A display quadcopter carries a dummy camera in its nose, between two of these pieces, one on each flank. They stand between the base and the upper plate.

Datum: the base's top face, on the piece's upright centreline, at the camera's flank.

- Slots in the base, and in the upper plate 14.5 mm above it: 2.7 mm fore and aft, 1.9 mm wide, 1.2 mm deep, centred 0.8 mm outboard.
- The camera's flank has an upright keyway, 8.2 x 1.4 mm and 1.2 mm deep, centred at 6.5 mm.
- The camera must hold its tilt within 2° and must not touch the base.
- A post stands outboard, 2 mm aft of the centreline, its near face 2.8 mm from the flank. A tapered collar round its foot, 0.6 mm high, comes to 1.6 mm from the flank at the base.
- Load: 5 N fore and aft at the upper plate.
- One piece should serve both sides; 100 a year from a small 3D-printing shop.

Three joints have to agree here, so I put them all on one flat PLA print, 1.6 mm thick, lying on its outer face with the key up.

The body is 4.6 mm wide and 14.5 mm high, so its shoulders seat on both plates and carry the camera clear of the base. Tabs 2.4 mm wide and 1 mm long enter the slots without touching bottom. If a tab alone took the bending, 5 N x 7.25 mm over 1.54 mm³ would be 24 MPa, in the plane of the layers; the shoulders relieve it.

The key is 8 x 1.2 mm and 1 mm high. With 0.2 mm of play over 8 mm it holds the tilt within 1.4°. Everything is symmetrical about the upright centreline, so the same piece fits left and right. Chamfers of 0.3 mm on the tabs and key help them in.

The outer edges of both lower shoulders have a 0.3 mm chamfer to clear the post's collar, since either shoulder can be the aft one. A square edge would just touch the collar at the base, so a slightly thick print or a film of glue at the camera could hold a shoulder off the base. The collar leans away by 0.35 mm over its 0.6 mm height, so the gap is least at the chamfer's top: 0.3 x 0.35 / 0.6 = 0.175 mm. The slot lets the outer face come only 0.15 mm further outboard.

The model, in CadQuery:

```python
"""Side plate. It lies on its outer face, z = 0, with the camera's flank at z = 1.6; y runs up from the base. Left and right are alike."""

import cadquery as cq

LEAD_IN = 0.3  # chamfer on the tabs' corners and the key's top
BAY_H = 14.5
CAMERA_H = 12.4
CAMERA_GAP = 0.3  # above the base, so that only the side plates seat there
CHEEK_W, CHEEK_T = 4.6, 1.6
TAB_W, TAB_L = 2.4, 1
SHOULDER_CHAMFER = 0.3  # on the lower shoulders' outer edges, to clear the post's collar
KEY_L, KEY_W, KEY_H = 8, 1.2, 1  # sets the camera's tilt and keeps both plates parallel
KEY_Z = CAMERA_GAP + CAMERA_H / 2
ON_BASE = (True, True, False)

tabs = (
    cq.Workplane("XY", origin=(0, BAY_H / 2, 0))
    .box(TAB_W, BAY_H + 2 * TAB_L, CHEEK_T, centered=ON_BASE)
    .edges("|Z")
    .chamfer(LEAD_IN)
)
key = (
    cq.Workplane("XY", origin=(0, KEY_Z, CHEEK_T))
    .box(KEY_W, KEY_L, KEY_H, centered=ON_BASE)
    .faces(">Z")
    .edges()
    .chamfer(LEAD_IN)
)
cheek = (
    cq.Workplane("XY", origin=(0, BAY_H / 2, 0))
    .box(CHEEK_W, BAY_H, CHEEK_T, centered=ON_BASE)
    .union(tabs)
    .union(key)
)

# A square bar, turned on edge, chamfers each lower shoulder and leaves the tab whole
bar = (
    cq.Workplane("YZ", origin=(TAB_W / 2, 0, 0))
    .polygon(4, 2 * SHOULDER_CHAMFER)
    .extrude((CHEEK_W - TAB_W) / 2)
)
cheek = cheek.cut(bar).cut(bar.mirror("YZ"))

result = cheek
```
